A swinging end stop on a robot's base turns on this upright pivot. The stop is a steel lever 36 mm thick with a 30 mm bore, and it lies on a machined seat. Below the seat the iron casting has a reamed blind hole, 25 mm across and 42 mm deep. The lever must swing 25° to each side freely and must not lift off. Cheeks on the casting take most of the stopping force, but the lever's tapered flanks can drive it against the pivot with up to 42 kN, 22 mm above the seat, in a single overrun at full speed. It sits outside the grease rooms, in dust. One goes in each robot, 200 a year.

An overrun decides this pin. The 42 kN act 22 mm above the seat and bend the stem with about 924 N m. At 25 mm diameter that is 924,000 / 1,534 mm³ = 600 MPa, too much for plain carbon steel. Quenched and tempered 42CrMo4 yields at around 650 MPa in the bar that the 40 mm head needs, which is just enough. I leave it tough, without a hard case that could crack.

The stem is 40 mm long and 0.05 mm over its hole, so it is pressed in and needs no thread. Above it the pin steps up to 29.92 mm. That shoulder stops on the seat and sets the height, and the 0.08 mm of play lets the lever swing.

A 40 mm head, 5.5 mm thick, begins 36.5 mm up. It keeps the lever down with half a millimetre to spare. The whole pin is turned from bar and blackened against rust.

CAD program (build123d, mm):

```python
"""Dog pin."""

import math
from collections import namedtuple
from build123d import *

Seat = namedtuple("Seat", "on d depth lead inner", defaults=(0, 0))  # a round recess below a plane; at depth 0 a faced ring
Flat = namedtuple("Flat", "on length width")  # a milled face
Groove = namedtuple("Groove", "on bore d depth width")  # a circlip groove in a bore
Sector = namedtuple("Sector", "on inner half")  # a seat for screw heads on a flange, outside a radius and so many degrees to each side of x
Slot = namedtuple("Slot", "on length width depth")  # between two milled cheeks, below a plane
Oblong = namedtuple("Oblong", "on length width depth lead")  # a dowel's slot, along the plane's x
Ramp = namedtuple("Ramp", "on bore length angle")  # leads an O-ring into a bore, ISO 3601-2
Keyway = namedtuple("Keyway", "d z length width depth")  # in a shaft along z, on its +x side
Holes = namedtuple("Holes", "on points d depth thread pitch sink_d sink reamed through", defaults=(0, 0, 0, 0, False, False))
Round = namedtuple("Round", "start outside inside grooves edge bevels", defaults=((), (), 0.5, ()))  # steps are (diameter, up to z); grooves (floor diameter, from, to); bevels: the size of each welded edge, by its z
STOCK = 3  # on every machined face of a casting
SLIP = 0.04  # a spigot is this much under its seat
TIGHT = 0.05  # a pressed pin is this much over its bore
LEAST_BACKLASH, QUENCH_RUNOUT, QUENCH_GROWTH = 0.04, 0.02, 0.001  # of a mesh, in modules; of a gear and its seat, in modules; a share of the radius
SECTOR_CUTTER = (100, 10)  # diameter and width
DRILL_POINT = 118
UP = (0, 0, 1)
FRONT = (1, 0, 0)
LEFT = (0, 1, 0)


def facing(origin, normal):
    return Plane(origin, x_dir=LEFT if abs(normal[0]) > 0.9 else FRONT, z_dir=normal)


def polar(radius, angle):
    return radius * math.cos(math.radians(angle)), radius * math.sin(math.radians(angle))


def corners(x, y):
    return [(x, y), (-x, y), (-x, -y), (x, -y)]


def core_drill(holes):
    """The drill that goes before the tap or the reamer."""
    return holes.d - (0.2 if holes.d <= 13 else 0.5) if holes.reamed else round(holes.d - holes.pitch + 0.01, 1)


DOG_THICK = 36
DOG_PIN = Round(-40, [(25 + TIGHT, 0), (30 - 2 * SLIP, DOG_THICK + 0.5), (40, DOG_THICK + 6)])


def outline(points, on=Plane.XY, radius=0):
    with BuildSketch(on) as sketch:
        with BuildLine():
            Polyline(points, close=True)
        make_face()
        if radius:
            fillet(sketch.vertices(), radius)
    return sketch.sketch


def spin(points, on=Plane.XY, mode=Mode.ADD, radius=0):
    """Revolves (radius, height) points about the plane's normal, with the corners rounded where they have room."""
    with BuildSketch(Plane(on.origin, x_dir=on.x_dir, z_dir=-on.y_dir)) as sketch:
        with BuildLine():
            Polyline(points, close=True)
        make_face()
        for before, point, after in zip(points[-1:] + points, points, points[1:] + points):
            if radius and point[0] > 0 and min(math.dist(before, point), math.dist(point, after)) > 2.2 * radius:
                fillet(sketch.vertices().sort_by_distance((*point, 0))[0], radius)
    revolve(sketch.sketch, Axis(on.origin, on.z_dir), mode=mode)


def disc(radius, low, high, on=Plane.XY, mode=Mode.ADD, edge=0):
    spin([(0, low), (radius, low), (radius, high), (0, high)], on, mode, edge)


def slab(length, width, low, high, on=Plane.XY, radius=0, mode=Mode.ADD):
    extrude(outline(corners(length / 2, width / 2), on.offset(low), radius), high - low, dir=on.z_dir, mode=mode)


def hole_section(holes):
    """Counterbore, thread at its major diameter, core hole and drill point."""
    core = core_drill(holes) / 2
    points = [(0, 1), (holes.sink_d / 2, 1), (holes.sink_d / 2, -holes.sink), (holes.d / 2, -holes.sink)] if holes.sink else [(0, 1), (holes.d / 2, 1)]
    if holes.through:
        return points + [(holes.d / 2, -holes.depth), (0, -holes.depth)]
    if holes.thread or holes.reamed:
        points += [(radius, -(holes.thread or holes.depth)) for radius in (holes.d / 2, core)]
    return points + [(core, -holes.depth)] * (not holes.reamed) + [(0, -holes.depth - core / math.tan(math.radians(DRILL_POINT / 2)))]


def seat_section(seat):
    r, above = seat.d / 2, 4 * STOCK if seat.depth == 0 else 0
    mouth = [(r + seat.lead, 0), (r, -seat.lead)] if seat.lead else [(r, above)]
    return [(seat.inner / 2, above), *mouth, (r, -seat.depth), (seat.inner / 2, -seat.depth)]


def sector_plan(sector):
    with BuildSketch(sector.on) as plan:
        SlotArc(Edge.make_circle(sector.inner + SECTOR_CUTTER[0] / 2, start_angle=-sector.half, end_angle=sector.half), SECTOR_CUTTER[0])
    return plan.sketch


def removed(cut):
    """The solids that a cut takes away."""
    with BuildPart() as room:
        if isinstance(cut, Seat):
            spin(seat_section(cut), cut.on)
        elif isinstance(cut, Flat):
            slab(cut.length, cut.width, 0, STOCK + 1, cut.on)
        elif isinstance(cut, Groove):
            disc(cut.d / 2, -cut.depth, cut.width - cut.depth, cut.on)
        elif isinstance(cut, Sector):
            extrude(sector_plan(cut), SECTOR_CUTTER[1], dir=cut.on.z_dir)
        elif isinstance(cut, Slot):
            slab(cut.length, cut.width, -cut.depth, 0, cut.on)
        elif isinstance(cut, Oblong):
            with BuildSketch(cut.on):
                SlotOverall(cut.length, cut.width)
            extrude(amount=-cut.depth)
            with BuildSketch(cut.on):
                SlotOverall(cut.length + 2 * cut.lead, cut.width + 2 * cut.lead)
            extrude(amount=-cut.lead, taper=45)
        elif isinstance(cut, Ramp):
            spin([(0, 0), (cut.bore / 2 + cut.length * math.tan(math.radians(cut.angle)), 0), (cut.bore / 2, -cut.length), (0, -cut.length)], cut.on)
        elif isinstance(cut, Keyway):
            with BuildSketch(Plane((cut.d / 2 - cut.depth, 0, cut.z), x_dir=UP, z_dir=FRONT)):
                SlotOverall(cut.length, cut.width)
            extrude(amount=cut.depth + 1)
        else:
            spin(hole_section(cut))
    return [cut.on.location * Pos(point) * room.solid() for point in cut.points] if isinstance(cut, Holes) else [room.solid()]


def machine(cuts):
    """Takes the listed faces, seats, grooves, keyways and holes out of the part being built."""
    for holes in (False, True):
        if rooms := [room for cut in cuts if isinstance(cut, Holes) == holes for room in removed(cut)]:
            add(rooms, mode=Mode.SUBTRACT)


def stepped(start, steps, edge, sign, bevels=()):
    """(radius, z) along the outside (sign 1) or the bore (sign -1) of a turned piece, with its open corners chamfered."""
    points, ends = [], [start] + [z for _, z in steps]
    for k, (d, z) in enumerate(steps):
        for neighbour, at, way in ((k - 1, ends[k], 1), (k + 1, z, -1)):
            rise = sign * (d - steps[neighbour][0]) / 2 if 0 <= neighbour < len(steps) else 2 * edge
            size = 0 if not d or rise <= 0.2 else bevels[at] if at in bevels else min(edge, rise / 2, (z - ends[k]) / 3)
            points += [(d / 2 - sign * size, at), (d / 2, at + way * size)][::way] if size else [(d / 2, at)]
    return points


def turn(piece):
    """Revolves a turned piece about z and sinks its grooves."""
    end = piece.outside[-1][1]
    spin(stepped(piece.start, piece.outside, piece.edge, 1, piece.bevels) + stepped(piece.start, piece.inside or [(0, end)], piece.edge, -1)[::-1])
    for floor, low, high in piece.grooves:
        mouth = groove_mouth(piece, floor, low, high)
        beyond = mouth / 2 + math.copysign(0.5, mouth - floor)
        spin([(floor / 2, low), (beyond, low), (beyond, high), (floor / 2, high)], mode=Mode.SUBTRACT)


def groove_mouth(piece, floor, low, high):
    """The diameter, outside or in the bore, that a groove is sunk from."""
    sides = [next(d for d, z in steps if z >= (low + high) / 2) for steps in (piece.outside, piece.inside) if steps]
    return min(sides, key=lambda d: abs(d - floor))


def flank(module, count, backlash):
    """(radius, half the tooth's angle) from root to tip of a 20 degree involute tooth."""
    pitch, pressure = module * count / 2, math.radians(20)
    base, root, tip = pitch * math.cos(pressure), pitch - 1.25 * module, pitch + module
    involute = lambda r: math.tan(a := math.acos(min(base / r, 1))) - a
    half = lambda r: math.degrees((math.pi * module / 2 - backlash) / (2 * pitch) + involute(pitch) - involute(r))
    low = max(base, root)
    return [(r, half(r)) for r in ([root] if root < base else []) + [low, (low + tip) / 2, tip]]


def root_diameter(teeth):
    return teeth.module * (teeth.count - 2.5)


def thinning(teeth):
    """What a spur gear's teeth are hobbed thin: its half of the mesh's least play, and what the quench takes."""
    swell = teeth.module * (QUENCH_GROWTH * teeth.count / 2 + QUENCH_RUNOUT)
    return round(LEAST_BACKLASH * teeth.module / 2 + 2 * math.tan(math.radians(20)) * swell, 2)


def toothed_ring(teeth):
    """The rim of a spur gear; a tooth lies on +x."""
    side, step, edges = flank(teeth.module, teeth.count, thinning(teeth)), 360 / teeth.count, []
    for k in range(teeth.count):
        rising, falling = ([polar(r, k * step + way * a) for r, a in side] for way in (-1, 1))
        edges += [Edge.make_three_point_arc(*points[-3:]) for points in (rising, falling)]
        edges += [Edge.make_line(*points[:2]) for points in (rising, falling) if len(points) > 3]
        edges += [Edge.make_line(rising[-1], falling[-1]), Edge.make_line(falling[0], polar(side[0][0], (k + 1) * step - side[0][1]))]
    return Pos(0, 0, teeth.start) * Face(Wire(edges), [Wire.make_circle(root_diameter(teeth) / 2 - 3)])


def broach(bore, key, low, high):
    slab(bore / 2 + key.hub, key.width, low, high, facing(((bore / 2 + key.hub) / 2, 0, 0), UP), mode=Mode.SUBTRACT)


piece = DOG_PIN
cuts = ()
teeth = None
key = None

with BuildPart() as part:
    turn(piece._replace(outside=[(min(d, root_diameter(teeth) - 1) if teeth and z == teeth.end else d, z) for d, z in piece.outside]))
    if key:
        broach(piece.inside[0][0], key, piece.start, piece.inside[0][1])
    machine(cuts)
    if teeth:
        extrude(toothed_ring(teeth), teeth.end - teeth.start, dir=UP)

result = part.part
```
